Moving plate of a holding brake, 3,000 a year.
- Springs push it forward on a friction disc that rubs between 53 and 62 diameter; a magnet pulls it back by 0.2 mm.
- Magnet poles, behind it: inner ring 24 to 39.5, outer ring 60.5 to 78.
- Six springs of 63 N press on it on a 69 circle.
- Three 6 mm posts on that circle, at 95, 215 and 335° (from X toward Y), guide it and stop it from turning. With the disc and the gap, it fills 11.0 of their length; the disc takes 6.0.
- It must pass over a shaft key whose corners reach radius 12.8.
- Leads run past in a groove of radius 7, centred at radius 40.5, 275°.
- Its share of the braking torque is 3.8 N m.

11.0 less the 6.0 disc and the 0.2 gap leaves 4.8 for the plate. That suits the magnet too: at the inner pole's edge the flux finds 2π × 19.75 × 4.8 = 596 mm² of steel, close to the 653 mm² of pole that the plate covers.

S235 carries flux well enough and can be laser cut. Both faces are then ground, since thickness and flatness set the air gap, and blackened.

The outside is 78, to cover the outer pole and all six springs. The 27 bore passes the key's corners with 0.7 mm to spare and keeps the steel away from the shaft, which would draw flux out of the poles.

The three guide holes are drilled in a jig to 6.1. With 0.1 of play the plate slides on the posts and turns by less than 0.2°. Each post takes 3.8 / 0.0345 / 3 = 37 N. An open notch of radius 7.5 stands 0.5 back from the leads' groove.

The model, in OpenSCAD:

```openscad
// Brake armature.

$fn = 96;

EXIT_ANGLE = 275;
BRAKE_D = 78;
BRAKE_PCD = 69;
ARMATURE_T = 4.8;
ARMATURE_BORE = 27;  // clear of the key, and far enough from the shaft to keep the flux in the poles
SPACER_D = 6;
SPACER_PLAY = 0.1;
// a groove along the rim takes the winding's leads; the plates stand back from it
NOTCH_R = 7;
NOTCH_AT = 40.5;
NOTCH_PLAY = 0.5;
NOTCH_FILLET = 1;
PILLAR_ANGLES = [for (k = [0:2]) (EXIT_ANGLE - 30 + 120 * k) % 360];
SPACER_ANGLES = [for (a = PILLAR_ANGLES) a - 30];

function polar(radius, angle) = radius * [cos(angle), sin(angle)];

module circle_of(pcd, angles) {
    for (a = angles)
        translate(polar(pcd / 2, a))
            children();
}

// A disc with an open notch for the winding's leads.
module brake_plate(bore) {
    difference() {
        offset(r = NOTCH_FILLET)
            offset(delta = -NOTCH_FILLET)
                difference() {
                    circle(d = BRAKE_D, $fn = 192);
                    translate(polar(NOTCH_AT, EXIT_ANGLE))
                        circle(r = NOTCH_R + NOTCH_PLAY);
                }
        circle(d = bore);
    }
}

module armature() {
    linear_extrude(height = ARMATURE_T)
        difference() {
            brake_plate(ARMATURE_BORE);
            circle_of(BRAKE_PCD, SPACER_ANGLES)
                circle(d = SPACER_D + SPACER_PLAY);
        }
}

armature();
```
